This rail joins the hip and knee units on the outside of a leg exoskeleton's left thigh and sets the thigh's length. Positions are ahead of the line through both joint axes.

- Setting: 370 to 490 mm between axes, in 5 mm steps, readable at the middle of the knee unit's clamp, 147 above the knee.
- Hip unit: flat face ending 184 below the hip. M6 screws at 50 ahead, 135 and 174 below; 6 mm dowels, 4.5 proud, at 35 ahead, 134 and 162 below.
- Knee unit: a key 8 wide, 4 proud, at 42 ahead, 109 to 179 above the knee.
- Its guide is 32.7 wide (25.7 to 58.4 ahead) up to 5 high, and 24.2 wide above that.
- Two pawls enter the front edge by 2.5, at 113 and 183 above the knee, with 20° flanks.
- Load: 1,275 N upward, 139 inboard of the seating face.
- 50 a year.

Sideways bending decides this part. The load acts 148 mm from the section's centroid, which makes 189 Nm. I mill the rail from 7075-T6, 32 × 18 mm and 258 long. At a tooth space, with the keyway taken off, the modulus is about 1,220 mm³, so the stress is 155 MPa, just under a third of yield.

Below the hip unit the edges are cut back to flanges 4 wide and 5 high, which run under the guides. The bolted head keeps its full section.

The front edge has 39 tooth spaces at 5 mm, enough for both pawls at every setting. The keyway is 8.1 wide and 4.3 deep, and its ends limit the travel to 120 mm. Dowel holes are blind and 6.05 across, so the rail slips on. Scale lines, longer at each 10 mm, show the length. They are laser marks without depth, made after the black anodising, because they cross the outer face, which each step puts in tension. In a rail 14 thick, full load would pull that face to 241 MPa. By Goodman, with 572 MPa tensile strength, that equals 152 MPa reversed; plain 7075-T6 endures about 159, so nothing would be left for lines milled 0.3 deep. Laser marks alone would leave 4%, and the milled shoulder where the flanges begin and the black anodising each take more. So the rail is 18 thick. I ask the hip unit's designer for M6 screws 25 long instead of 20, which enter the threads by 7; the shorter ones would enter by only 2. At a tooth space the outer face's modulus is about 1,260 mm³ and the moment 189 Nm; less 3 MPa of direct compression, that makes 147 MPa, or 84 reversed, about half of what plain 7075-T6 endures. The shoulder and the anodising draw on the other half.

CAD program (FreeCAD, mm):

```python
"""Left thigh rail. Origin on the hip axis: X rearward, so ahead is minus, Y up, Z outward; the seating face lies at Z = 30."""

from math import cos, radians, sin, tan
import FreeCAD as App
import Part
from FreeCAD import Vector

THIGH_RANGE = (370, 490)
RAIL_X, RAIL_Y, RAIL_Z, RAIL_FLANGE = (-58, -26), (-382, -124), (30, 48), (4, 5)
RAIL_BOLTS, KEY_X, GUIDE_KEY = [(-50, -135), (-50, -174)], -42, (109, 179)
RAIL_DOWELS = [(-35, -134), (-35, -162)]
STEP = 5
PAWL_PIVOTS = (165, 131)
PAWL_TOOTH = 18
PAWL_FLANK = 20
CLEAR = {2: 2.4, 3: 3.4, 4: 4.5, 5: 5.5, 6: 6.6, 8: 9}
SLIP = {4: 4.05, 6: 6.05}  # a pair of dowels is tight in one piece, and slips into holes of this size in the other


def box(x0, x1, y0, y1, low, high, r):
    """A block with its upright edges rounded."""
    block = Part.makeBox(x1 - x0, y1 - y0, high - low, Vector(x0, y0, low))
    upright = [e for e in block.Edges if abs(e.Vertexes[0].Z - e.Vertexes[1].Z) > 1e-6]
    return block.makeFillet(r, upright)


def layer(curves, low, high):
    """Extrudes a closed outline between two heights."""
    face = Part.Face(Part.Wire([c.toShape() for c in curves]))
    face.translate(Vector(0, 0, low))
    return face.extrude(Vector(0, 0, high - low))


def slot(a, b, width, low, high):
    a, b = Vector(*a), Vector(*b)
    along = (b - a).normalize() * (width / 2)
    side = Vector(-along.y, along.x, 0)
    return layer([
        Part.Arc(a + side, a - along, a - side),
        Part.LineSegment(a - side, b - side),
        Part.Arc(b - side, b + along, b + side),
        Part.LineSegment(b + side, a + side),
    ], low, high)


def drill(points, z, d, depth):
    return [Part.makeCylinder(d / 2, depth, Vector(x, y, z)) for x, y in points]


def notch(x, y, low, high):
    """A tooth space of the thigh rail's rack, open toward -X."""
    r, flank = 1.1, radians(PAWL_FLANK)
    half = r / cos(flank) + 2.4 * tan(flank)
    start, end = Vector(x - 1, y - half, 0), Vector(x - 1, y + half, 0)
    a = Vector(x + 1.4 + r * sin(flank), y - r * cos(flank), 0)
    b = Vector(x + 1.4 + r * sin(flank), y + r * cos(flank), 0)
    return layer([
        Part.LineSegment(start, a),
        Part.Arc(a, Vector(x + 1.4 + r, y, 0), b),
        Part.LineSegment(b, end),
        Part.LineSegment(end, start),
    ], low, high)


def make_left_thigh_rail():
    (front, rear), (low, top) = RAIL_X, RAIL_Z
    first, last = PAWL_PIVOTS[0] + PAWL_TOOTH - THIGH_RANGE[0], PAWL_PIVOTS[1] - PAWL_TOOTH - THIGH_RANGE[1]
    rail = box(front, rear, *RAIL_Y, low, top, 3)
    for x0, x1 in ((front - 20, front + RAIL_FLANGE[0]), (rear - RAIL_FLANGE[0], rear + 20)):
        rail = rail.cut(box(x0, x1, -420, -180, low + RAIL_FLANGE[1], top, 5.5))
    rail = rail.cut([notch(front, y, low, top) for y in range(last, first + 1, STEP)])
    rail = rail.cut(slot((KEY_X, GUIDE_KEY[0] + 4 - THIGH_RANGE[1]), (KEY_X, GUIDE_KEY[1] - 4 - THIGH_RANGE[0]), 8.1, low, low + 4.3))
    # The scale has no depth: after anodising, a laser marks the outer face at Y = 147 - n for each length n, 1.2 wide, from X = -31.5 to -36, or to -43 at each 10 mm
    rail = rail.cut(drill(RAIL_BOLTS, low, CLEAR[6], top - low))
    rail = rail.cut(drill(RAIL_DOWELS, low, SLIP[6], 5))
    return rail.removeSplitter()


result = make_left_thigh_rail()
Part.show(result)
```
